This part is the nose of a robot joint's drive: it holds the output bearing and shaft seal, and bolts the drive to a link with an 8 mm plate and a 72 mm pilot bore. Measured inward from the link's face, a 50 × 80 × 13 crossed roller bearing starts at 2 mm and the reducer's ring gear at 15 mm; the gear has eight M5 and four M3 threads and one 4 mm dowel hole, all on an 89 mm circle. The motor housing starts at 2 mm, with a 97 mm bore, a 102 mm outside and eight radial M3 countersunk holes at 8.5 mm, and the 58 × 66 × 4 seal lies within the link's plate. Peak torque is 253 N m, outdoors in rain, and we need 900 a year.

Bearing, seal and pilot must share one axis, so the part is turned, with neck and bearing seat in one chucking. Pilot and seal seat follow in a second, with the neck held in soft jaws bored true. The bearing seat is 12.8 mm deep for a 13 mm bearing: the ring stands 0.2 mm proud and the screws clamp it against the ring gear.

The link's eight M5 screws run right through this part into the gear. At about 9 kN each they hold 8 × 9,000 × 0.15 × 0.036 = 389 N m by friction on the bearing's outer ring, against 253. Their holes leave only 1.2 mm of metal outside them in the 97 mm neck, which is why I use 7075.

Four countersunk M3 holes let the bearing and gear be closed up before any link is there. The eight radial threads lie midway between the axial holes, so none of them meet. A 2 mm collar of 102 mm covers the motor housing's end and forms the mounting face. Alone it doesn't keep the rain out: the neck sits in the motor housing with 0.02 mm of play, and water would creep through it past the ring gear to the motor. An O-ring has no room, since a 0.75 mm groove for a 1 mm cord would leave less than 0.5 mm outside the M5 holes. So neck and ring gear go in with a thin coat of non-hardening sealing compound round their rims. It stays off the clamped faces, which need their friction, and out of the radial threads, which need their thread locker. The drive can still be drawn apart, and then the compound is wiped off and renewed.

The part in CadQuery (millimetres):

```python
"""Large gear housing. Holds output bearing and seal, and is the drive's mounting face.
That face is z = 0: the link's plate lies on its +z side, bearing and ring gear on its -z side.
Neck and ring gear go into the motor housing with non-hardening sealing compound round their rims."""

import cadquery as cq

CLEARANCE = {3: 3.4, 5: 5.5}  # ISO 273

SLIP = 0.04
DOWEL_TIGHT = 3.98
LEAD = 0.5  # lead-in chamfer
LIP = 2
SEAL_WIDTH = 4
NIP = 0.2  # the seats are so much shorter than the output bearing, so that the screws clamp both its rings

plate = 8  # thickness of the link that carries it
seal = 66  # outside
bearing, bearing_width, rollers = 80, 13, 64.3  # crossed roller: outside, width, rollers' circle
count = 8  # screws in each circle
fixed_d, fixed_circle = 5, 89  # thread, circle

gear_z = -LIP - bearing_width
nose = fixed_circle + fixed_d + 4
collar = nose + 4
first = 270 + 180 / count

pilot, top, throat, relief = 72 - SLIP, plate - 1, seal - 3, rollers + 3.7
neck, end = nose - 1, gear_z + NIP
neck_r = (neck - SLIP / 2) / 2

housing = (
    cq.Workplane("XZ")
    .polyline([
        (neck_r - LEAD, end),
        (neck_r, end + LEAD),
        (neck_r, -LIP),
        (collar / 2, -LIP),
        (collar / 2, -LEAD),
        (collar / 2 - LEAD, 0),
        (pilot / 2, 0),
        (pilot / 2, top - LEAD),
        (pilot / 2 - LEAD, top),
        (seal / 2 + LEAD, top),
        (seal / 2, top - LEAD),
        (seal / 2, top - SEAL_WIDTH),
        (throat / 2, top - SEAL_WIDTH),
        (throat / 2, 1 - LIP),
        (relief / 2, 1 - LIP),
        (relief / 2, -LIP),
        (bearing / 2, -LIP),
        (bearing / 2, end + 0.3),
        (bearing / 2 + 0.3, end),
    ])
    .close()
    .revolve(360, (0, 0, 0), (0, 1, 0))
)

# fixed screws, ring screws and the ring gear's dowel, all from the mounting face
face = cq.Workplane("XY")
housing = (
    housing
    .copyWorkplane(face)
    .polarArray(fixed_circle / 2, first, 360, count)
    .hole(CLEARANCE[fixed_d])
    .copyWorkplane(face)
    .polarArray(fixed_circle / 2, first + 180 / count, 360, count // 2)
    .cskHole(CLEARANCE[3], 2 * 1.12 * 3, 90)
    .copyWorkplane(face)
    .pushPoints([(0, -fixed_circle / 2)])
    .hole(DOWEL_TIGHT)
)

# threads for the radial screws, through the neck's wall
radial_hole = cq.Workplane("YZ", origin=(0, 0, (gear_z - LIP) / 2)).circle(3 / 2).extrude(neck / 2)
for k in range(count):
    housing = housing.cut(radial_hole.rotate((0, 0, 0), (0, 0, 1), first + 90 / count + 360 * k / count))

result = housing
```
